At the elbow of a packing arm, two of these carry a cross shaft in the forked end of a steel tube, 100 mm in diameter with a 3 mm wall. Measured from the arm's mid-plane, the forearm's hub turns between them out to 31 mm on each side, and another lever's hub begins 54 mm out on one side. The shaft's collar and a sliding bush, both 29.98 mm in diameter, need a bore each. A 50 mm flange on the shaft is held by three M5 screws on a 40 mm circle. The elbow sees up to about 5 kN, reversing with every lift. 120 a year.

A 3 mm tube wall is far too thin to hold a shaft, so each side gets a thick ring welded through it. Mild steel S235 suits the weld to the tube. The ring is a simple turned part, and the same piece serves both sides.

It is 19 mm long and reaches from 33 to 52 mm off the mid-plane. That leaves 2 mm to the forearm's hub and 2 mm to the neighbouring lever, and the outer end stands proud of the tube for the weld and the flange.

Even with all 5 kN on one ring, the 30 mm bore sees only about 5,000 / (30 x 18) = 9 MPa. The outside diameter of 50 mm leaves a 10 mm wall. The three M5 threads, 11 mm deep, sit in its middle.

Both bores are finished in line after welding, since the heat would pull them out of true.

The model, in CadQuery:

```python
"""Elbow boss. z = 0 is its inner end, 33 off the arm's mid-plane, and z points outward; the bore is drawn as finished after welding."""

import math
import cadquery as cq

PITCH = {3: 0.5, 4: 0.7, 5: 0.8, 6: 1, 8: 1.25, 10: 1.5, 12: 1.75, 16: 2, 20: 2.5}
LEAD_IN = 0.5


def polar(radius, count, start=0):
    return [(radius * math.cos(a), radius * math.sin(a)) for a in (math.radians(start + 360 * k / count) for k in range(count))]


FORK_HALF = 33
BOSS_D, BOSS_OUT, BOSS_BORE = 50, 52, 30
SHAFT_SCREWS = polar(20, 3)


def tapped(body, m, depth, spots):
    """Blind threads, drilled three pitches deeper."""
    drill = m - PITCH[m] if m != 8 else 6.8
    return (
        body.faces(">Z").workplane(origin=(0, 0, 0)).pushPoints(spots).hole(drill, depth + 3 * PITCH[m])
        .faces(">Z").workplane(origin=(0, 0, 0)).pushPoints(spots).hole(m, depth)
    )


length, bore = BOSS_OUT - FORK_HALF, BOSS_BORE
boss = (
    cq.Workplane("XY")
    .circle(BOSS_D / 2)
    .circle(bore / 2)
    .extrude(length)
    .faces("<Z or >Z")
    .edges()
    .chamfer(LEAD_IN)
)
boss = tapped(boss, 5, 11, SHAFT_SCREWS)

result = boss
```
